This is a servo's output shaft, carrying 0.31 N m at stall and a 31 N side pull from the horn. Heights count from its underside, in mm. A steel pinion of 10 teeth, module 0.4, shifted +0.4, stands 8.16 away with teeth from 0.9 to 5.7, and should turn three times as fast; above it, a wheel 9.54 across turns on the same axis up to 7.7. The lower bearing, 4×7×2.5, sits on a fixed post from 0 to 2.5; the upper, 6×10×2.5, from 9.4 to 11.9. Horns have a 25-tooth, 5.9 mm spline, 3.2 long, and an M3 screw; the tip is at 16.7. A stop pin with a 1.5 shank, 2.2 long, stands at radius 4.2 on the 5.2 level. On the axis, above the lower bearing, goes a 3.84 mm sensor coupler, 2.0 high, with a 1.84 mm key reaching 2.7 opposite the pin. Low mass matters; 20,000 a year.

Wheel, shaft and spline are one piece, so no joint carries the 0.31 N m. Aluminium 7075-T6 weighs about a third of steel, and 51 N on the teeth gives only some 86 MPa. The wheel is hard anodised against wear, with teeth cut 0.025 mm thinner for the layer.

- **Wheel:** 30 teeth give 3:1, from 0.7 to 5.2 mm high.
- **Lower bearing:** a 6.992 mm pocket grips the outer ring. A shallow relief above keeps the inner ring free.
- **Hub:** 6.4 mm across, it passes the neighbouring wheel by 0.19 mm and is the upper bearing's shoulder. The seat above is 6.008 mm.
- **Neck:** at 5.0 mm it is below the spline's 5.2 mm root, so the broach runs out freely. It flares to the bearing with a 1 mm radius.
- **Stop pin hole:** 2.3 mm deep, it ends 0.4 mm above the bearing pocket.
- **Coupler:** a 3.8 mm pocket with a 1.8 mm keyway gives a press fit without play.

The part in build123d (millimetres):

```python
"""Output gear. Wheel, bearing seats and spline in one; the stop pin stands on +X."""

import math
from typing import NamedTuple
from build123d import *

class Gear(NamedTuple):
    """Involute spur teeth."""
    module: float
    teeth: int
    shift: float = 0
    thinning: float = 0.01  # off each tooth, for backlash
    pressure_angle: float = 20

    @property
    def tip_d(self):
        return self.module * (self.teeth + 2 + 2 * self.shift)

    @property
    def root_d(self):
        return self.module * (self.teeth - 2.5 + 2 * self.shift)

    @property
    def base_d(self):
        return self.module * self.teeth * math.cos(math.radians(self.pressure_angle))


def polar(centre, radius, angle):
    return (centre[0] + radius * math.cos(math.radians(angle)), centre[1] + radius * math.sin(math.radians(angle)))


LEAD_IN = 0.3
OUTPUT_COAT = 0.025  # hard anodising; half of it grows outward on each flank, so the teeth are cut that much thinner
OUTPUT_WHEEL = Gear(0.4, 30, thinning=0.01 + OUTPUT_COAT)
UPPER_BEARING = (6, 10, 2.5)  # MR106ZZ in its narrow W2.5 form; the usual one is 3 wide
LOWER_BEARING = (4, 7, 2.5)  # MR74ZZ
BEARING_GRIP = 0.008
OUTPUT_FACE = 5.2
OUTPUT_L = 16.7
SKIRT_D, SKIRT_H = 9.0, 0.7  # round the lower bearing, under the teeth
OUTPUT_CHAMFER = 0.2
OUTPUT_HUB_D, OUTPUT_HUB_H = 6.4, 9.4
SEAT_D, POCKET_D, POCKET_H = UPPER_BEARING[0] + BEARING_GRIP, LOWER_BEARING[1] - BEARING_GRIP, LOWER_BEARING[2]
NECK_D, NECK_R, NECK_END = 5.0, 1.0, 13.0
SEAT_END = OUTPUT_HUB_H + UPPER_BEARING[2]
NECK_START = SEAT_END + math.sqrt(NECK_R**2 - (NECK_R - (SEAT_D - NECK_D) / 2) ** 2)
SPLINE_TEETH, SPLINE_D, SPLINE_ROOT_D = 25, 5.9, 5.2  # 25T servo spline, parallel
SPLINE_ROOT_ANGLE, SPLINE_MOUTH_ANGLE = 2.5, 13  # a groove's width at its root, and at the seat's diameter
SPLINE_L, SPLINE_TIP_D = 3.2, 5.0
HORN_SCREW_D, HORN_SCREW_PITCH, HORN_SINK_D = 3, 0.5, 3.6  # M3
HORN_THREAD_L = 5.5
HORN_DRILL_L = 7.5
RING_RELIEF_D, RING_RELIEF_H = 6.0, 0.2
STOP_R = 4.2
STOP_HEAD_W = 1.8
STOP_SHANK_D = 1.5
STOP_HOLE_L = 2.3
DRILL_POINT = 118
COUPLER_Z, COUPLER_D, COUPLER_H = POCKET_H + RING_RELIEF_H, 3.8, 2.0
KEY_W = 1.8
KEYWAY_REACH = 2.9
KEY_HEADING = 180  # from the stop pin


def level(z):
    return Plane.XY.offset(z)


def half_section(points):
    """A turned piece's half section from (diameter, height) corners."""
    with BuildSketch(Plane.XZ) as section:
        with BuildLine():
            Polyline([(d / 2, z) for d, z in points], close=True)
        make_face()
    return section.sketch


def half_gap(gear, radius):
    """Half the angle between two teeth at this radius; flanks are radial inside the base circle."""
    alpha = math.radians(gear.pressure_angle)
    phi = math.acos(min(gear.base_d / 2 / radius, 1))
    half_tooth = (math.pi / 2 + 2 * gear.shift * math.tan(alpha) - gear.thinning / gear.module) / gear.teeth
    return math.degrees(math.pi / gear.teeth - half_tooth - (math.tan(alpha) - alpha) + (math.tan(phi) - phi))


def tooth_gaps(gear, z=0, phase=0):
    """All gaps of a gear; a tooth stands at phase degrees from +X."""
    root_r, start_r, out_r = gear.root_d / 2, max(gear.base_d, gear.root_d) / 2, gear.tip_d / 2 + 0.02
    radii = [start_r + (out_r - start_r) * (k / 5) ** 1.5 for k in range(6)]
    foot, *flank = [polar((0, 0), r, half_gap(gear, r)) for r in (root_r, *radii)]
    x, y = flank[-1]
    with BuildSketch() as gap:
        with BuildLine():
            Spline(flank)
            if start_r > root_r:
                Line(foot, flank[0])
            Line((x, y), (x + gear.module, y))
            mirror(about=Plane.XZ)
            Line((x + gear.module, y), (x + gear.module, -y))
            Line(foot, (foot[0], -foot[1]))
        make_face()
    with BuildSketch(level(z)) as gaps:
        with PolarLocations(0, gear.teeth, phase + 180 / gear.teeth):
            add(gap.sketch)
    return gaps.sketch


def spline_groove(k=0):
    """Corners of the spline's groove number k."""
    mouth, root = (SEAT_D / 2, SPLINE_MOUTH_ANGLE / 2), (SPLINE_ROOT_D / 2, SPLINE_ROOT_ANGLE / 2)
    return [polar((0, 0), r, way * a + k * 360 / SPLINE_TEETH) for (r, a), way in [(mouth, -1), (root, -1), (root, 1), (mouth, 1)]]


c, d = OUTPUT_CHAMFER, OUTPUT_WHEEL.tip_d
with BuildPart() as part:
    revolve(half_section([
        (0, COUPLER_Z), (RING_RELIEF_D, COUPLER_Z), (RING_RELIEF_D, POCKET_H), (POCKET_D, POCKET_H), (POCKET_D, LEAD_IN), (POCKET_D + 2 * LEAD_IN, 0),
        (SKIRT_D - 2 * c, 0), (SKIRT_D, c), (SKIRT_D, SKIRT_H), (d - 2 * c, SKIRT_H), (d, SKIRT_H + c), (d, OUTPUT_FACE - c), (d - 2 * c, OUTPUT_FACE),
        (OUTPUT_HUB_D, OUTPUT_FACE), (OUTPUT_HUB_D, OUTPUT_HUB_H), (SEAT_D, OUTPUT_HUB_H), (SEAT_D, NECK_START), (NECK_D, NECK_START), (NECK_D, NECK_END),
        (SPLINE_D, OUTPUT_L - SPLINE_L), (SPLINE_D, OUTPUT_L - (SPLINE_D - SPLINE_TIP_D) / 2), (SPLINE_TIP_D, OUTPUT_L), (0, OUTPUT_L)]), Axis.Z)
    with BuildSketch(Plane.XZ), Locations((NECK_D / 2 + NECK_R, NECK_START)):  # the neck flares out to the bearing
        Circle(NECK_R)
        Rectangle(2 * NECK_R, NECK_R, align=(Align.CENTER, Align.MAX), mode=Mode.INTERSECT)
    revolve(axis=Axis.Z, mode=Mode.SUBTRACT)
    extrude(tooth_gaps(OUTPUT_WHEEL), OUTPUT_FACE, mode=Mode.SUBTRACT)
    with BuildSketch(level(NECK_END)), PolarLocations(0, SPLINE_TEETH):
        Polygon(*reversed(spline_groove()), align=None)
    extrude(amount=OUTPUT_L - NECK_END, mode=Mode.SUBTRACT)
    with Locations((0, 0, OUTPUT_L)):
        CounterSinkHole(HORN_SCREW_D / 2, HORN_SINK_D / 2, HORN_THREAD_L, 90)
        Hole((HORN_SCREW_D - HORN_SCREW_PITCH) / 2, HORN_DRILL_L)
    with BuildSketch(level(COUPLER_Z)):  # pocket and keyway for the coupler
        Circle(COUPLER_D / 2)
        with Locations(polar((0, 0), KEYWAY_REACH / 2, KEY_HEADING)):
            SlotOverall(KEYWAY_REACH, KEY_W, KEY_HEADING)
    extrude(amount=COUPLER_H, mode=Mode.SUBTRACT)
    with Locations((STOP_R, 0, OUTPUT_FACE)):
        CounterSinkHole(STOP_SHANK_D / 2, STOP_HEAD_W / 2, STOP_HOLE_L, DRILL_POINT)

result = part.part
```
